- Spaces two steel sprocket discs and carries drive to the plastic toothed wheels between them.
- Datum: the inner face of one disc. The other disc's inner face must stand 84 mm away.
- Two acetal wheels fill 83.6 mm of that gap. Each has a 12.1 mm hole for the sleeve.
- An M6 screw runs through the sleeve and draws the discs together with about 9 kN.
- Nine sleeves stand on a 58 mm radius and share a peak torque of 110 N m.
- Outdoors, with mud and frost; the plastic must carry none of the screw's load.
- 1,080 a year.

Acetal creeps, so if the screws clamped it they would slacken. This sleeve takes the clamping instead: it is 84 mm long, 0.4 mm more than the plastic.

It is made from S235 tube, 12 mm outside and 7 mm inside, faced to length in the lathe. Facing matters because all nine must be equally long, or the discs would sit askew. The ends have a 0.3 mm chamfer, which leaves 64 mm² of contact. The screw's 9 kN gives 141 MPa there, below the steel's 235 MPa.

As a driving pin it has little to do: 110 N m at 58 mm, over nine sleeves, is 211 N each. The 12 mm outside leaves 0.1 mm in the plastic's hole, so the sleeves also locate the toothed wheels. The bore clears the M6 screw by 1 mm. Zinc keeps rust off.

The part in CadQuery (millimetres):

```python
"""Tie sleeve. z = 0 is the middle of its length; the discs' inner faces lie at z = -42 and z = 42."""

import cadquery as cq

SPROCKET_T = 6
SPROCKET_HALF = 48
TIE_SLEEVE = (7, 12, 2 * (SPROCKET_HALF - SPROCKET_T))  # the screws clamp disc and ring on these, not on the acetal


def make_tie_sleeve():
    bore, d, length = TIE_SLEEVE
    return (
        cq.Workplane("XY")
        .circle(d / 2)
        .extrude(length / 2, both=True)
        .faces("<Z or >Z")
        .edges()
        .chamfer(0.3)
        .cut(cq.Workplane("XY").circle(bore / 2).extrude(length, both=True))
    )


result = make_tie_sleeve()
```
